Design the piece that holds a robot's front chest cover to its torso frame. Two are used, one above the other, so 120 are needed a year.

Distances count from the robot's middle:
- The frame's two side plates end in front in flat edges, 8 mm wide, with their middles at ±74 mm. Each has an M4 thread there, 10 mm deep.
- The cover has two round posts, 14 mm across, at ±101 mm, with M4 threads 8 mm deep. They seat on the front of the piece.
- Hexagon stays, 7 mm across flats, come from behind at the same ±101 mm. Their M4 studs are 10 mm long, pass through the piece and need at least 6 mm of thread in the posts.
- A guest may push or pull with 50 N at one post.
- Indoors, behind closed covers.

Four holes in a line, between flat faces, ask for no more than a strip. It is laser-cut from 3 mm aluminium, 220 × 20 mm with 4 mm corners, and needs no further machining. All four holes are 4.5 mm, which leaves the cover some play to be lined up before its stays are tightened.

The stud sets the thickness. Through 3 mm of plate it still has 7 mm of thread in the post.

A pull of 50 N at a post acts 27 mm from the frame's screw. The strip is weakest at that screw's hole, where 15.5 mm of width remain: 1,350 N·mm over 15.5 × 3²/6 = 23 mm³ gives 58 MPa. That is about a fifth of the alloy's yield. Screwed to both side plates, the strip also ties them together in front.

The part in CadQuery (millimetres):

```python
"""Chest bracket."""

import cadquery as cq

CLEAR = {2: 2.4, 2.5: 2.9, 3: 3.4, 4: 4.5, 5: 5.5, 6: 6.6, 8: 9}
BRACKET_T = 3
FRAME_T = 8
FRAME_X = 70
CHEST_BOSS_X = 101

frame_bolts = [(s * (FRAME_X + FRAME_T / 2), 0) for s in (1, -1)]

result = (
    cq.Workplane("XY")
    .box(2 * CHEST_BOSS_X + 18, 20, BRACKET_T, centered=(True, True, False))
    .edges("|Z")
    .fillet(4)
    .faces(">Z")
    .workplane(origin=(0, 0, BRACKET_T))
    .pushPoints([*frame_bolts, (CHEST_BOSS_X, 0), (-CHEST_BOSS_X, 0)])
    .hole(CLEAR[4])
)
```
